Please design the cover for the belt drive on the right side of a robot's upper arm. Datum: shoulder axis, x forward, z along the arm, elbow axis at z = 320.

It closes against a flat rim about 8 mm wide that follows the arm's edge: x = -84 to 24 at z = 150, widening to a 62 mm radius round the elbow axis. The opening inside it ends at z = 110 from x = -55 to 14; its lower corners slant up from there, to about z = 118 at the rear and 121 in front. The face stays flat below. M4 threads (x, z): (20,124) (21,196) (33,240) (47,280) (56,333) (-9,377) (-51,347) (-66,287) (-75,228) (-78,180) (-77,124).

Inside, the motor's pulley at z = 142 stands 12 mm out of the rim's plane, and a cable bundle at the elbow axis 26 mm.

The arm swings from 100° back to 135° forward, and in a crash up to 5° farther on its buffers, past a fixed cheek that begins 2 mm outside the rim's plane: radius 84 round the shoulder, with a neck below it from x = -88 to 55 at 82 mm down and -90 to 57 at 108 down. IP54, knocks from hands and parts. 400 a year.

The space needed grows from 12 mm at the motor to 26 mm at the elbow, on an outline that curves all the way. That is a doubly curved shell, and at 400 a year I sand cast it in A356 with a 3.5 mm wall and draft, and face its rim, which then takes sealant.

Outside it stands 22 mm off the rim at the lower end and 31 at the elbow. That leaves 27.5 mm inside there, just over the cable bundle.

Both lower corners are cut off at a slant. Square corners would run into the cheek's neck at the ends of the swing.

Each of the eleven M4 screws has a boss that grows out of the wall down to the rim. Its head sits in an 8 mm notch, 10 mm above the rim and open toward the edge, so a cutter reaches the seat from the side where the driver also comes in. The bosses are 15 mm wide, which leaves 3.6 mm of metal between notch and inside. At 11 mm only 1.6 mm would be left, and a sand core that shifts by a millimetre or more could open it to water.

The model, in CadQuery:

```python
"""Arm cover. y points to the robot's left from the arm's middle: the rim lies at y = -70, and the outside faces -Y."""

import math
import cadquery as cq

Y = cq.Vector(0, 1, 0)
DRAFT = 1.5
COVER_WALL = 3.5
CLEARANCE = 4.5
COUNTERBORE = 8

ARM_COVER_ROWS = [(*edges, 10, right, 0.88) for *edges, right in (
    (-84, 128, 29, 128, 26), (-84, 138, 27, 138, 26), (-84, 150, 24, 149, 26), (-83, 190, 26, 185, 28), (-80, 237, 35, 225, 32), (-72, 285, 48, 263, 35), (-60, 335, 60, 305, 35))]
HUB_HALF = 70
ARM_COVER_SCREWS = [(20, 124, 0), (21, 196, -10), (33, 240, -20), (47, 280, -20), (56, 333, 15), (-9, 377, 100), (-51, 347, 155),
                    (-66, 287, 170), (-75, 228, 175), (-78, 180, 180), (-77, 124, 180)]  # x, z and the angle toward the edge
ARM_COVER_SEAT, ARM_COVER_CORNERS = 80, [((-55, 106.5), -111.5), ((16, 106.5), -36)]  # its lower corners clear the fixed cheek: a point and the angle toward the edge
NOTCH_HEIGHT = 21


def toward(angle):
    """The direction at an angle from X toward Z."""
    return cq.Vector(math.cos(math.radians(angle)), 0, math.sin(math.radians(angle)))


def quarters(row):
    """The four quarters of a section, from its right side round by the second edge; they lean in from the parting by the draft."""
    x0, z0, x1, z1, left, right, full = row
    middle, half = cq.Vector(x0 + x1, 0, z0 + z1) * 0.5, cq.Vector(x1 - x0, 0, z1 - z0) * 0.5
    a, b, c = (circle + (square - circle) * full for circle, square in ((0.3314, 0.85), (0.6314, 0.99), (0.8657, 1)))
    lean = math.tan(math.radians(DRAFT)) / half.Length
    poles = ((1, 0), (1, a), (c, b), (b, c), (a, 1), (0, 1))
    return [cq.Edge.makeBezier([middle + half * (way * u * (1 - lean * abs(wide) * v)) + Y * (wide * v) for u, v in poles][::turn])
            for way, wide, turn in ((1, -right, -1), (1, left, 1), (-1, left, -1), (-1, -right, 1))]


def even(rows, pitch):
    """Rows at even steps, on curves that pass through the given ones and never overshoot them."""
    steps = [max(math.dist(a[:2], b[:2]), math.dist(a[2:4], b[2:4])) for a, b in zip(rows, rows[1:])]
    rates = [[(v - u) / h for u, v in zip(a, b)] for a, b, h in zip(rows, rows[1:], steps)]
    slopes = [rates[0], *([2 * p * q / (p + q) if p * q > 0 else 0 for p, q in zip(a, b)] for a, b in zip(rates, rates[1:])), rates[-1]]
    count, out = max(round(sum(steps) / pitch), 1), []
    for i in range(count + 1):
        s, k = i * sum(steps) / count, 0
        while k < len(steps) - 1 and s > steps[k]:
            s, k = s - steps[k], k + 1
        t, h = s / steps[k], steps[k]
        out.append([(1 + 2 * t) * (1 - t) ** 2 * a + t * (1 - t) ** 2 * h * p + t * t * (3 - 2 * t) * b + t * t * (t - 1) * h * q
                    for a, b, p, q in zip(rows[k], rows[k + 1], slopes[k], slopes[k + 1])])
    return out


def inset(rows, wall):
    """The rows of the room inside a wall."""
    out = []
    for k, row in enumerate(rows):
        before, after = rows[max(k - 1, 0)], rows[min(k + 1, len(rows) - 1)]
        across, edges = cq.Vector(row[2] - row[0], row[3] - row[1], 0).normalized(), []
        for i, way in ((0, 1), (2, -1)):
            run = cq.Vector(after[i] - before[i], after[i + 1] - before[i + 1], 0).normalized()
            step = across * (way * wall / (abs(run.cross(across).z) if 0 < k < len(rows) - 1 else 1))
            edges += [row[i] + step.x, row[i + 1] + step.y]
        out.append((*edges, row[4] - wall, row[5] - wall, row[6]))
    return out


def body(rows, wall=0, pitch=20):
    """A smooth solid through rows, or the room inside it. It starts with a "roll" about its own row and ends with a "barrel" about Y."""
    rows = even(inset(rows, wall) if wall else rows, pitch)
    solid, caps = cq.Solid.makeLoft([cq.Wire.assembleEdges(quarters(row)) for row in rows]), []
    for row, inner, how in ((rows[0], rows[1], "roll"), (rows[-1], rows[-2], "barrel")):
        edges = quarters(row)
        first, second = edges[:2] if how == "barrel" else (edges[3], edges[0])
        start, end = first.startPoint(), second.endPoint()
        pivot = end - start
        outward = cq.Vector(row[0] - inner[0], 0, row[1] - inner[1])
        if pivot.cross(first.endPoint() - start).dot(outward) < 0:
            pivot = pivot * -1
        outline = cq.Wire.assembleEdges([first, second, cq.Edge.makeLine(end, start)])
        caps.append(cq.Solid.revolve(outline, [], 180, start, start + pivot))
    return solid.fuse(*caps)


def seat(x, z, angle):
    """The workplane on a screw head's seat: it faces out, and its x points toward the cover's edge."""
    return cq.Workplane(cq.Plane((x, -ARM_COVER_SEAT, z), toward(angle), (0, -1, 0)))


def notch(place):
    """The room for a screw head, open toward the cover's edge."""
    return seat(*place).center(10, 0).slot2D(20 + COUNTERBORE, COUNTERBORE).extrude(NOTCH_HEIGHT).val()


def boss(place, d):
    """A boss at a screw that grows out of the wall and reaches down through the rim."""
    low, high = HUB_HALF - ARM_COVER_SEAT - 6, NOTCH_HEIGHT + 4
    return (
        seat(*place)
        .workplane(offset=low)
        .center(6, 0)
        .slot2D(12 + d - 0.5, d - 0.5)
        .workplane(offset=high - low)
        .slot2D(12 + d + 1.5, d + 1.5)
        .loft(ruled=True)
        .val()
    )


def cover_corners(wall=0):
    """All beyond the arm cover's lower corners, with draft."""
    corners = []
    for (x, z), angle in ARM_COVER_CORNERS:
        way = (toward(angle) - Y * math.tan(math.radians(2 * DRAFT))).normalized()
        corners.append(cq.Solid.makeCylinder(100, 40, cq.Vector(x, -HUB_HALF, z) - way * wall, way))
    return corners


def arm_cover_form(wall=0):
    return body(ARM_COVER_ROWS, wall).translate(cq.Vector(0, 4 - HUB_HALF, 0)).cut(*cover_corners(wall))


def arm_cover_room():
    """The room under the cover, less the bosses."""
    return arm_cover_form(COVER_WALL).cut(*[boss(place, 15) for place in ARM_COVER_SCREWS])  # leaves 3.6 mm beside the notches, for a sand core that shifts


rim = cq.Workplane("XZ", origin=(0, -HUB_HALF, 0)).rect(1200, 1200).extrude(-1200)
notches = cq.Compound.makeCompound([notch(place) for place in ARM_COVER_SCREWS])
screws = (
    cq.Workplane("XZ", origin=(0, 1 - HUB_HALF, 0))
    .pushPoints([(x, z) for x, z, _ in ARM_COVER_SCREWS])
    .circle(CLEARANCE / 2)
    .extrude(ARM_COVER_SEAT - HUB_HALF + 2)
)

cover = (
    cq.Workplane(obj=arm_cover_form())
    .cut(cq.Workplane(obj=arm_cover_room()))
    .cut(rim)
    .cut(notches)
    .cut(screws)
)

result = cover
```
